Design the mounting plate for the electrics in our conveyor's control panel. It is fitted out on the bench and then lowered into the box through a clear opening of 444 x 342. Inside, it rests on four M6 bosses at 404 x 302.

Datum: plate centre, x right, y up, the longer side upright.
- Inverter, 3.6 kg: M4 on 130 x 220 about (88, 76).
- Device rails, M4 at both ends: (-155, -120) and (69, -120); (-122, 57) and (-2, 57).
- Wiring ducts, M4: (-135, -45), (-80, -45), (-135, 157), (-30, 157), (-150, 2), (-150, 110).
- An M6 earth stud near the lower edge, about (-105, -205).

The space behind the plate is closed once it is in. The plate must conduct to everything bolted on it. 300 a year.

Nobody can hold a nut behind this plate, so every M4 screw needs its thread in the plate. At 4 mm thick, M4 gets more than five turns, enough for rails, ducts and a 3.6 kg inverter. There are 14 such holes.

The plate measures 332 x 434, which leaves 5 all round as it goes through the opening. The corners are rounded to 5. Four 6.6 holes at 302 x 404 take the screws into the box's bosses.

I choose galvanised DX51D because its zinc surface needs no paint: rails and inverter touch bare metal and are bonded through it. The inverter still needs its own earth wire, from its PE terminal to the panel's earth block. The earth stud is pressed into a plain 6 mm hole at the lower edge, clear of the devices.

The part is flat, laser-cut and then tapped. At this thickness it needs no folded edges, which would also use up the room in the opening.

The model, in CadQuery:

```python
"""Chassis plate."""

import cadquery as cq

M4 = 4
CLEAR = {4: 4.5, 5: 5.5, 6: 6.6, 8: 9, 10: 11, 12: 13.5, 16: 17.5}
ISOLATOR_AT = (120, -35)
CLINCH_HOLE = 6
CHASSIS = (332, 434)
CHASSIS_T = 4
CHASSIS_STUDS = (302, 404)
INVERTER_AT = (88, 76)
INVERTER_HOLES = (130, 220)
RAILS = {"DIN rail": ((-43, -ISOLATOR_AT[0]), 244), "Short DIN rail": ((-62, 57), 140)}  # middle and length
DUCT_W = 30
DUCT_X = -150
DUCTS_Y = (-45, 157)
DUCT_SCREW, RAIL_SCREW = 30, 10  # from each end
CHASSIS_EARTH = (-105, -205)


def grid(centre, du, dv):
    return [(centre[0] + u, centre[1] + v) for u in sorted({-du / 2, du / 2}) for v in sorted({-dv / 2, dv / 2})]


DUCTS = {
    "Lower duct": (cq.Location((0, DUCTS_Y[0], 0)), DUCT_X - DUCT_W / 2, -50),
    "Upper duct": (cq.Location((0, DUCTS_Y[1], 0)), DUCT_X - DUCT_W / 2, 0),
    "Side duct": (cq.Location((DUCT_X, 0, 0), (0, 0, 1), 90), DUCTS_Y[0] + DUCT_W / 2 + 2, DUCTS_Y[1] - DUCT_W / 2 - 2),
}
DUCT_SCREWS = [(place * cq.Location((x, 0, 0))).toTuple()[0][:2] for place, start, end in DUCTS.values() for x in (start + DUCT_SCREW, end - DUCT_SCREW)]
RAIL_SCREWS = [p for middle, length in RAILS.values() for p in grid(middle, length - 2 * RAIL_SCREW, 0)]

plate = (
    cq.Workplane("XY")
    .box(*CHASSIS, CHASSIS_T, centered=(True, True, False))
    .edges("|Z")
    .fillet(5)
    .faces(">Z")
    .workplane(origin=(0, 0, CHASSIS_T))
    .pushPoints(grid((0, 0), *CHASSIS_STUDS))
    .hole(CLEAR[6])
    .pushPoints([*grid(INVERTER_AT, *INVERTER_HOLES), *RAIL_SCREWS, *DUCT_SCREWS])
    .hole(M4)
    .pushPoints([CHASSIS_EARTH])
    .hole(CLINCH_HOLE)
)

result = plate
```
